- One sheet of the 6 mm high stator core in an outrunner motor with 36 slots and 42 poles.
- All sizes are from the motor's axis, with angles from the centre of one tooth.
- Inside: bonded to a seat 51.94 mm in diameter. A 1.5 mm key pin stands at radius 26.2, at 0°.
- Outside: magnets turn with their faces at radius 36.3, and need a 0.3 mm gap.
- Each tooth takes one layer of eight turns of wire, 0.85 mm thick, over a 0.12 mm insulating coat. Most of the wire enters from the rim.
- Flux is 24 µWb a pole over the full stack, at up to 2 kHz. Torque on the core is 2.35 N m.
- 45,000 sheets a year.

Flux sets the iron. Across a 6 mm stack, a 2.5 mm tooth carries 24/(2.5 × 6) = 1.6 T. The yoke takes half of that flux in 1.6 mm, at 1.25 T.

At 2 kHz eddy loss matters, and it grows with the square of thickness. The sheet is therefore 0.2 mm electrical steel NO20-13, for which the 0.35 mm grade M270-35A stands in the program, since 0.5 mm would lose about six times as much. With 45,000 sheets a year a progressive die is justified, and it pierces the notch, slots and bore before it blanks the rim.

The tooth flanks are parallel, so the wire lies in an even layer. Between root and shoe there are 7.4 mm, or 7.16 after coating, and eight turns need 6.8. The shoes are 4.7 mm wide to collect flux, yet leave openings of about 1.5 mm for the wire. Slot corners have a 0.25 mm radius.

The 72 mm outside leaves the 0.3 mm gap. The key notch sits behind a tooth, where the yoke has most iron round it.

CAD program (CadQuery, mm):

```python
"""Lamination."""

import math

import cadquery as cq

SLOTS, STATOR_D, STATOR_BORE = 36, 72, 52
SHEET_T = 0.2
SLOT_PITCH = 360 / SLOTS
TOOTH_W, ROOT_R, SHOE_R, SHOE_W, SHOE_RISE, SLOT_CORNER = 2.5, 27.6, 35, 4.7, 0.2, 0.25
KEY_D, KEY_R, KEY_PLAY = 1.5, 26.2, 0.05


def slot_outline():
    """Corners of the slot between the tooth on +x and the next, open past the rim."""
    flank = [
        (ROOT_R, TOOTH_W / 2),
        (SHOE_R, TOOTH_W / 2),
        (SHOE_R + SHOE_RISE, SHOE_W / 2),
        (STATOR_D / 2 + 2 * SLOT_CORNER, SHOE_W / 2),
    ]
    c, s = math.cos(math.radians(SLOT_PITCH)), math.sin(math.radians(SLOT_PITCH))
    other = [(x * c + y * s, x * s - y * c) for x, y in reversed(flank)]
    return flank + other


outline = slot_outline()
slot = cq.Sketch().polygon(outline + outline[:1]).vertices().fillet(SLOT_CORNER).reset()

lamination = (
    cq.Workplane("XY")
    .circle(STATOR_D / 2)
    .circle(STATOR_BORE / 2)
    .extrude(SHEET_T)
    .polarArray(0, 0, 360, SLOTS)
    .placeSketch(slot)
    .cutBlind(SHEET_T)
    # locating notch
    .moveTo(KEY_R, 0)
    .circle((KEY_D + KEY_PLAY) / 2)
    .cutBlind(SHEET_T)
)

result = lamination
```
